Under the tail of a robotic mower hangs a small motor that spins a blade disc. This part holds the motor and keeps water out of the hull. Heights count from the hull's underside.

- Hull: 4 mm thick, hole Ø46.3, four blind holes, 14 mm deep in bosses, for 4.2 mm screws on radius 36, at 45° to the machine's axis. A gasket Ø53/46.3, 1.5 mm thick, must be squeezed to 1.2.
- Motor: Ø42, 46 long, shaft down and sealed in the motor; face 9 mm below the underside; pilot Ø18 × 2; three M4 threads on a 36 mm circle, for screws from below with nylon sealing washers Ø9 × 0.8.
- Disc hub on the shaft: boss Ø18 with its top at −20, flange Ø52 with its top at −22. Long grass must not wind in above it.
- A guard round it leaves an opening of Ø87.
- Torque up to 0.12 N m at 3,000 rpm; wet grass and hose jets.
- 40,000 a year.

The load is small, so sealing decides the shape. It is a cup moulded in PP-GF30, which keeps its size when wet, with walls and floor of about 3 mm.

A Ø84 flange carries the gasket. Four bosses rise 1.2 mm above it and touch the hull, so the screws can't crush the gasket beyond its 20%. A thin spigot centres the cup in the hull's hole.

The motor stands on the floor with its pilot in an 18.2 mm hole. Round the pilot lies a groove 1.2 mm deep for a 1.5 mm O-ring, again a squeeze of 20%. The motor's screws pass through the floor outside this ring, so the washer under each head must seal its hole.

Under the floor a collar reaches down 9 mm. It surrounds the hub's boss with about 1.6 mm to spare and ends 1 mm above the flange, which leaves grass only a narrow, stepped way to the shaft. The mould parts at the gasket's face, and all of it draws along the axis.

The model, in CadQuery:

```python
"""Edge motor housing. z points up along the shaft; the hull's underside lies at z = 40."""

import cadquery as cq

DRAFT = 1
ROOT = 0.7  # radius at the root of a rib or a boss
BIG = (4.2, 3.4, 4.6, 8.6)
MOTOR_PCD = 36
MOTOR_PILOT = 18
PORT_D = 46.3
GASKET_GAP = 1.2
WALL = 3
FLOOR_Z = 85
EDGE_HEIGHT = 45
CUP_Z = (28, 128)
MOTOR_Z = CUP_Z[0] + WALL
PILOT_SEAL = (1.5, 1.9, 1.2)  # O-ring round a motor's pilot: cord; width and depth of its groove
EDGE_MOTOR = (42, 46)
EDGE_SCREW_R = 36


def motor_floor():
    """The floor of a motor's cup from the middle outward: the seal's groove, the pilot's hole, and a collar against wound grass."""
    low, pilot = CUP_Z[0], MOTOR_PILOT / 2
    _, width, depth = PILOT_SEAL
    return [
        (pilot + width, MOTOR_Z),
        (pilot + width, MOTOR_Z - depth),
        (pilot + 0.1, MOTOR_Z - depth),
        (pilot + 0.1, low),
        (10.4, low),
        (10.6, low - 9),
        (12.4, low - 9),
        (12.6, low),
    ]


def make_edge_housing():
    floor = FLOOR_Z - EDGE_HEIGHT
    face, low = floor - GASKET_GAP, CUP_Z[0]

    def rims(r_min, r_max):
        return lambda e: abs(e.Center().z - low) < 0.01 and r_min < e.radius() < r_max

    housing = (
        cq.Workplane("XZ")
        .polyline(
            motor_floor()
            + [
                (24.4, low),
                (24.6, face - WALL),
                (42, face - WALL),
                (42, face),
                (PORT_D / 2 - 0.1, face),
                (PORT_D / 2 - 0.2, floor + 2.5),
                (EDGE_MOTOR[0] / 2 + 0.5, floor + 2.5),
                (EDGE_MOTOR[0] / 2 + 0.3, MOTOR_Z),
            ]
        )
        .close()
        .revolve(360, (0, 0), (0, 1))
    )
    housing = housing.edges("%CIRCLE").filter(rims(10, 13)).fillet(ROOT)
    housing = housing.edges("%CIRCLE").filter(rims(24, 25)).fillet(1)

    bosses = (
        cq.Workplane("XY", origin=(0, 0, face - 1))
        .polarArray(EDGE_SCREW_R, 45, 360, 4)
        .circle(BIG[3] / 2)
        .extrude(floor - face + 1, taper=DRAFT)
    )
    edge_holes = (
        cq.Workplane("XY", origin=(0, 0, face - WALL))
        .polarArray(EDGE_SCREW_R, 45, 360, 4)
        .circle(BIG[2] / 2)
        .extrude(floor - face + WALL)
    )
    motor_holes = (
        cq.Workplane("XY", origin=(0, 0, low))
        .polarArray(MOTOR_PCD / 2, 45, 360, 3)
        .circle(4.4 / 2)
        .extrude(WALL)
    )
    return housing.union(bosses).cut(motor_holes).cut(edge_holes)


result = make_edge_housing()
```
